A six-axis robot arm stands on this plate, which in turn lies on two slotted bars across a mobile base.

All positions from the arm's axis; x forward, y left, in mm.

- The arm's foot is 126 across with an 84 bore and a 9 thick flange. Five M5 × 20 screws come down through it on a 110 circle, the first on +x.
- The bars are 30 wide and 320 long, centred at x = ±62 and lying along y. M6 screws pass down through plate and bars at (±62, ±115).
- A stop-button box stands beside the foot, with M4 screws at (−34, −118) and (46, −118).

Worst loads from the arm: 100 N m of tipping in any direction, 100 N m about its axis and 170 N of weight. The plate's underside can't be reached once it is fitted. It is touched by hand and stays indoors. We build 40 a year.

With no access from below, the arm's screws need threads in the plate itself. An M5 × 20 through a 9 mm flange leaves 11 mm, so I take 12 mm aluminium 6061-T6: more than two diameters of thread. Laser cutting gives the outline; holes are then drilled and tapped.

The plate is 154 × 320 mm, exactly the outer size of the two bars, so nothing overhangs. The M6 holes are 6.6 mm; the stop box gets M4 threads.

A 70 mm hole lies inside the foot's bore, and a 76 × 64 mm window lies to the left of the foot. Beside the hole, 28 mm of plate remains under the foot at each side. If only these 56 mm carried half the tipping moment, it would see 50 N m / (56 × 12² / 6) = 37 MPa, well below yield. Both faces' edges are broken by 0.3 mm on the mill, then the plate is powder coated.

The model, in CadQuery:

```python
"""Arm plate."""

import math
import cadquery as cq

EDGE_BREAK = 0.3
RAIL_Y = 115
RISER = 30
RISER_L = 320
RISER_DX = 62
PLATE, PLATE_T = (2 * RISER_DX + RISER, RISER_L), 12
STOP_BOX_AT = (6, -118)
STOP_BOX_PITCH = 80
FOOT_PCD = 110
CLEAR = {3: 3.4, 4: 4.5, 5: 5.5, 6: 6.6, 8: 9, 10: 11}


def polar(r, angle):
    return r * math.cos(math.radians(angle)), r * math.sin(math.radians(angle))


def circle_of(d, count, first=0):
    return [polar(d / 2, first + k * 360 / count) for k in range(count)]


FOOT_SCREWS = circle_of(FOOT_PCD, 5)


def ears(at, pitch):
    return [(at[0] + s * pitch / 2, at[1]) for s in (1, -1)]


PLATE_SCREWS = [(sx * RISER_DX, sy * RAIL_Y) for sx in (1, -1) for sy in (1, -1)]

window = (
    cq.Workplane("XY", origin=(0, 114, 0))
    .rect(76, 64)
    .extrude(PLATE_T)
    .edges("|Z")
    .fillet(12)
)

plate = (
    cq.Workplane("XY")
    .rect(*PLATE)
    .extrude(PLATE_T)
    .edges("|Z")
    .fillet(5)
    .cut(window)
    .faces(">Z")
    .workplane(origin=(0, 0, 0))
    .hole(2 * 35)
    .faces("|Z")
    .edges()
    .chamfer(EDGE_BREAK)
)

plate = (
    plate.faces(">Z")
    .workplane(origin=(0, 0, 0))
    .pushPoints(PLATE_SCREWS)
    .hole(CLEAR[6])
    .faces(">Z")
    .workplane(origin=(0, 0, 0))
    .pushPoints(FOOT_SCREWS)
    .hole(5)
    .faces(">Z")
    .workplane(origin=(0, 0, 0))
    .pushPoints(ears(STOP_BOX_AT, STOP_BOX_PITCH))
    .hole(4)
)

result = plate
```
